The solid-state relay that switches a hot plate's heaters needs cooling inside the unit's base.

- The relay loses about 6.8 A x 1.2 V = 8 W. Its flat base is 60 x 45 mm, with two M4 clearance holes 47.6 mm apart across the airflow.
- Its base may run 40 K above the air around it.
- The sink stands on the unit's floor, a 1.5 mm steel sheet with two 4.5 mm holes 92 mm apart, on the same line as the relay's and reached from below.
- A fan, 80 mm square and centred behind the sink, draws air along the floor from front to rear.
- Floor space is 120 mm across the airflow and 100 mm along it.
- Dry, indoor air; no solvent gets here.
- 500 a year, at low cost.

Air already moves along the floor, so I turn the usual sink upside down. The relay sits on a 6 mm plate, and nine fins, 3 mm thick and 20 mm deep, reach down to the floor. The floor closes the eight gaps between them into ducts that lead to the fan. The finned body is 79 mm wide, to match it.

Over a length of 80 mm the ducts have 8 x 2 x 20 x 80 = 25,600 mm² of fin face. At an assumed 15 W/m²K, 8 W warms them by 8 / (15 x 0.0256) = 21 K, within the 40 K allowed. This is still to be tested.

The section is the same all along, so the sink is sawn from 6063 profile and needs only four M4 threads. Fins stand 9.5 mm apart, which puts the relay's screws in the middle of a gap, where their ends clear the metal. Feet 6 mm thick on the outer fins take the screws from below.

CAD program (OpenSCAD, mm):

```openscad
// Heat sink.

$fn = 96;

eps = 0.01;

function pair(pitch) = [-pitch / 2, pitch / 2];

SINK_L = 80;
SINK_H = 26;
SINK_PLATE = 6;
SINK_W = 104;
FIN = 3;
FIN_PITCH = 9.5;
FINS = 9;
SINK_HOLES = pair(92);
SSR_HOLES = pair(47.6);
FILLET = 1;

module sink_section() {
    body = (FINS - 1) * FIN_PITCH + FIN;
    // rounds inner and outer corners alike
    offset(r = FILLET) offset(r = -2 * FILLET) offset(delta = FILLET)
        difference() {
            union() {
                translate([-body / 2, 0]) square([body, SINK_H]);
                translate([-SINK_W / 2, 0]) square([SINK_W, SINK_PLATE]);
            }
            for (i = [0 : FINS - 2])
                translate([(i - (FINS - 2) / 2) * FIN_PITCH, 0])
                    square([FIN_PITCH - FIN, 2 * (SINK_H - SINK_PLATE)], center = true);
        }
}

difference() {
    rotate([90, 0, 0])
        linear_extrude(SINK_L, center = true)
            sink_section();
    for (x = concat(SSR_HOLES, SINK_HOLES))
        translate([x, 0, -eps])
            cylinder(r = 2, h = SINK_H + 2 * eps); // M4
}
```
